Design the inboard half of a split wheel for a sewer crawler. The wheel has to open so that the crew can change a tube.

All distances run outward from the hub's shoulder, which is 58 mm in diameter. From it a 51.95 mm pilot stands out 19 mm. The tyre is a 2.50-4: 100 mm bead seat, 48 mm between the flanges, its middle at 30 mm. Above 125 mm diameter its wall bulges over the flange.

The outboard half has a spigot of 89.9 mm, 3 mm long, and its shoulder meets your part at 22 mm. Its four bolts run into the hub and pull both halves against the shoulder.

One wheel may carry 152 N, 90 N sideways and 14.5 N m, in grit and sewage. 480 pieces a year.

Everything here is round, and the outboard half brings the bolts, so this half needs no holes at all. It is turned from a sawn slice of 6061-T6 in two chuckings, then anodised against sewage.

A 6 mm disc forms both the web and the tyre's flange. It sits on the pilot with a 52 mm bore and rests on the hub's shoulder. Its outer face, at 6 mm, is where the tyre's bead must bear. The flange is 124 mm across, just under the bulge of the tyre's wall.

From the disc a 5 mm thick barrel runs out to 22.1 mm and carries 16.1 mm of the bead seat. Its 90 mm bore takes the other half's spigot, which centres the two. The clamped faces pass the torque by friction, so the barrel must not come out short: the other half would then land on the pilot's end instead. At 22 mm there would be no margin, for the pilot's 19 mm and the spigot's 3 mm also make 22 mm. The length is therefore 22.1 mm, +0.05/0, and the designers of the hub and the outboard half are asked to hold pilot and spigot to 0/-0.05 mm. That leaves a gap of 0.1 to 0.25 mm at the pilot's end, so that the joint always meets first. Chamfers at the joint and the bores ease assembly.

The tyre's air pushes the halves apart, and only the four bolts hold them. Undone under pressure, they let the outboard half fly at the crew. The air must be let out first, and the outboard half must carry that warning before the wheel is used: its designer is asked to engrave "LET AIR OUT FIRST" beside the bolts, in letters 4 mm high.

CAD program (CadQuery, mm):

```python
"""Inner rim. Z runs outward along the axle from the middle of the crawler; the hub's shoulder lies at z = 105."""

import cadquery as cq

LEAD_IN = 0.5

TRACK = 270
RIM_D = 124
BEAD_D = 100
RIM_HALF = 24
FLANGE_T = 6
DISH_D = 90
RIM_JOINT = 127.1  # 22.1 +0.05/0 from the hub's shoulder: the halves meet before the outboard one reaches the pilot's end
SPACER_PILOT = 52
WHEEL_X = TRACK / 2
RIM_IN = WHEEL_X - RIM_HALF - FLANGE_T

flange = (
    cq.Workplane("XY", origin=(0, 0, RIM_IN))
    .circle(RIM_D / 2)
    .circle(SPACER_PILOT / 2)
    .extrude(FLANGE_T)
    .faces("<Z").edges(cq.selectors.RadiusNthSelector(0)).chamfer(LEAD_IN)
    .faces("<Z").edges(cq.selectors.RadiusNthSelector(-1)).chamfer(2)
    .faces(">Z").edges(cq.selectors.RadiusNthSelector(-1)).chamfer(1)
)

bead = (
    cq.Workplane("XY", origin=(0, 0, RIM_IN + FLANGE_T))
    .circle(BEAD_D / 2)
    .circle(DISH_D / 2)
    .extrude(RIM_JOINT - RIM_IN - FLANGE_T)
    .faces(">Z").edges().chamfer(LEAD_IN)
)

result = flange.union(bead)
```
